This plate closes the front of a narrow mains meter and carries its reset cap and two light pipes. Positions are in mm from the plate's centre, to the right and up.

- Seat in the case: 24.6 x 41.9, corner radius 2.1, 2 deep. The opening behind it is 23.3 wide.
- Ribs at the top and bottom of the seat: inner edges 18.8 from centre, 1.25 thick, standing 1.2 from the nose's walls. The plate slides in sideways, and the ribs must then hold it.
- Behind these ribs, 16.8 is free across the middle; a circuit board stands 3.8 behind the seat.
- Reset cap: 2.8 diameter, at (6, 14.2), with a wider flange behind.
- Light pipes: 1.1 diameter, 1.4 across their grip ribs, at (8.9, 14.2) and (8.9, -16.5).
- Must not stand out of the case, and takes a 50 N push.
- 100,000 a year.

A 50 N push decides the thickness. Across the 23.3 mm opening, a strip as wide as the span and 1.6 mm thick sees 50 x 23.3 / 4 / (23.3 x 1.6² / 6) = 29 MPa, about half of what polycarbonate bears. The V0 grade suits a mains case. The front then lies 0.3 mm below the case's edge.

Two lugs, 16 mm wide and 1.1 mm thick, reach behind the ribs and overlap them by 0.9 mm, so the plate needs no screws or glue. They end 2.55 mm behind the plate, clear of the board. Each lug is an undercut, which costs a slide in the injection mould.

The cap gets a 3 mm hole, 0.2 mm over its diameter. The light pipes get 1.2 mm holes, which their ribs grip by 0.2 mm. A ring of sixteen V grooves, 0.1 mm deep, marks the face. The gate sits on the hidden back.

The part in CadQuery (millimetres):

```python
"""Front plate."""

import cadquery as cq

NOSE_H = 44  # for the cover window of DIN 43880
WALL = 2
RIB = 1.25
DRAFT = 1
PLAY, RUNNING = 0.1, 0.2
PLATE_W, PLATE_H, PLATE_T, PLATE_R = 24.4, 41.5, 1.6, 2
RING_OUT, RING_IN, GROOVES, GROOVE_D = 22.6, 13, 16, 0.1
BUTTON_AT, LAMPS = (6, 14.2), [(8.9, 14.2), (8.9, -16.5)]
BUTTON_HOLE, LAMP_HOLE = 3, 1.2
LUG_W, LUG_T, NOSE_RIB = 16, 1.1, 1.2
NOSE_IN = NOSE_H / 2 - WALL


def row(middle, pitch, count):
    return [middle + (k - (count - 1) / 2) * pitch for k in range(count)]


pitch = (RING_OUT - RING_IN) / 2 / GROOVES
web, toe, behind = NOSE_IN - NOSE_RIB - PLAY, NOSE_IN - 0.3, -RIB - RUNNING

plate = (
    cq.Workplane("XY")
    .placeSketch(cq.Sketch().rect(PLATE_W, PLATE_H).vertices().fillet(PLATE_R))
    .extrude(PLATE_T, taper=DRAFT)
    .faces(">Z")
    .edges()
    .chamfer(0.15)
)

# lugs reach behind the first ribs of the nose
lug = (
    cq.Workplane("YZ")
    .polyline([(web, 0), (web - LUG_T, 0), (web - LUG_T, behind - LUG_T), (toe, behind - LUG_T), (toe, behind), (web, behind)])
    .close()
    .extrude(LUG_W / 2, both=True)
)
plate = plate.union(lug).union(lug.mirror("XZ"))

grooves = cq.Workplane("XZ")
for r in row((RING_OUT + RING_IN) / 4, pitch, GROOVES):
    grooves = (
        grooves.moveTo(r - 0.4 * pitch, PLATE_T)
        .lineTo(r, PLATE_T - GROOVE_D)
        .lineTo(r + 0.4 * pitch, PLATE_T)
        .close()
    )
plate = plate.cut(grooves.revolve(360, (0, 0, 0), (0, 1, 0)))

result = (
    plate.pushPoints([BUTTON_AT])
    .circle(BUTTON_HOLE / 2)
    .cutThruAll()
    .pushPoints(LAMPS)
    .circle(LAMP_HOLE / 2)
    .cutThruAll()
)
```
